- Slides on a fixed upright post, guides a lifting table sideways, and ends its 80 mm stroke both ways.
- Datum: the post's lower shoulder, 32 mm across, where this part rests when the table is down.
- Post: 25 mm diameter above the shoulder. A 31 mm stop disc is screwed to its top, with its underside 110 mm above the datum.
- Bush: bought, 25 x 28 mm and 30 mm long.
- Table: flat underside 130.65 mm above the datum.
- An inductive switch with 6 mm range watches this part's lower edge; its face is 27 mm from the post's axis.
- Loads: about 125 N sideways in braking, 1.4 kN against either stop.
- 40 a year.

One step inside the tube does two jobs. The lower 30 mm is bored to 28 mm for the bush, and everything above it to 32 mm. After 80 mm of travel the step meets the 31 mm disc, 110 mm up. The wider bore passes the disc with 0.5 mm all round.

The lower end lands on the post's shoulder. With chamfers taken off, the tube bears between 29 and 31 mm, about 94 mm². At 1.4 kN that is 15 MPa, easy for 6061.

The outside is 50 mm, which puts it 2 mm from the switch. It also leaves a 9 mm wall at the top for three blind M5 threads on a 41 mm circle, with 2 mm of metal on each side.

It is turned from bar: bored from the top, then the bush seat from below. The threads are tapped in a jig.

CAD program (build123d, mm):

```python
"""Guide tube."""

import math
from build123d import *

WALL = 3
DECK_TOP = 405


def sin(a):
    return math.sin(math.radians(a))


def cos(a):
    return math.cos(math.radians(a))


def ring(d, count, first=0):
    """Places on a pitch circle."""
    return [(d / 2 * cos(first + 360 * k / count), d / 2 * sin(first + 360 * k / count)) for k in range(count)]


def rounded(*corners):
    """A polygon whose corners (x, y) or (x, y, radius) are rounded."""
    with BuildSketch(mode=Mode.PRIVATE) as shape:
        Polygon(*[c[:2] for c in corners], align=None)
        for c in corners:
            if len(c) > 2:
                fillet(shape.vertices().sort_by_distance((*c[:2], 0))[0], c[2])
    face = shape.face()
    return face if face.normal_at().Z > 0 else -face


def turned(profile):
    """A solid of revolution about z from corners (diameter, z)."""
    with BuildPart(mode=Mode.PRIVATE) as body:
        with BuildSketch(Plane.XZ):
            add(rounded(*[(d / 2, *rest) for d, *rest in profile]))
        revolve(axis=Axis.Z)
    return body.part


def blind(d, pitch, places, z0, thread, depth):
    """Blind tapped holes along z from z0: the thread, the tap drill and its point."""
    core, way = d - pitch, math.copysign(1, depth)
    hole = turned([(0, z0), (d, z0), (d, z0 + thread), (core, z0 + thread), (core, z0 + depth), (0, z0 + depth + way * 0.3 * core)])
    return [Pos(*at) * hole for at in places]


T_PLATE = 6.35
NUT_Z = 265
TABLE_Z = DECK_TOP - WALL - T_PLATE
GUIDE_BUSH_D = 28
GUIDE_BUSH_L = 30
GUIDE_D = 50
GUIDE_L, GUIDE_SCREWS = TABLE_Z - NUT_Z, ring(41, 3, 90)
GUIDE_TUBE = [(GUIDE_BUSH_D + 1, 0), (GUIDE_D - 1, 0), (GUIDE_D, 0.5), (GUIDE_D, GUIDE_L - 0.5), (GUIDE_D - 1, GUIDE_L), (33, GUIDE_L), (32, GUIDE_L - 0.5),
              (32, GUIDE_BUSH_L), (GUIDE_BUSH_D, GUIDE_BUSH_L), (GUIDE_BUSH_D, 0.5)]

with BuildPart() as tube:
    add(turned(GUIDE_TUBE))
    add(blind(5, 0.8, GUIDE_SCREWS, GUIDE_L, -12, -15), mode=Mode.SUBTRACT)

result = tube.part
```
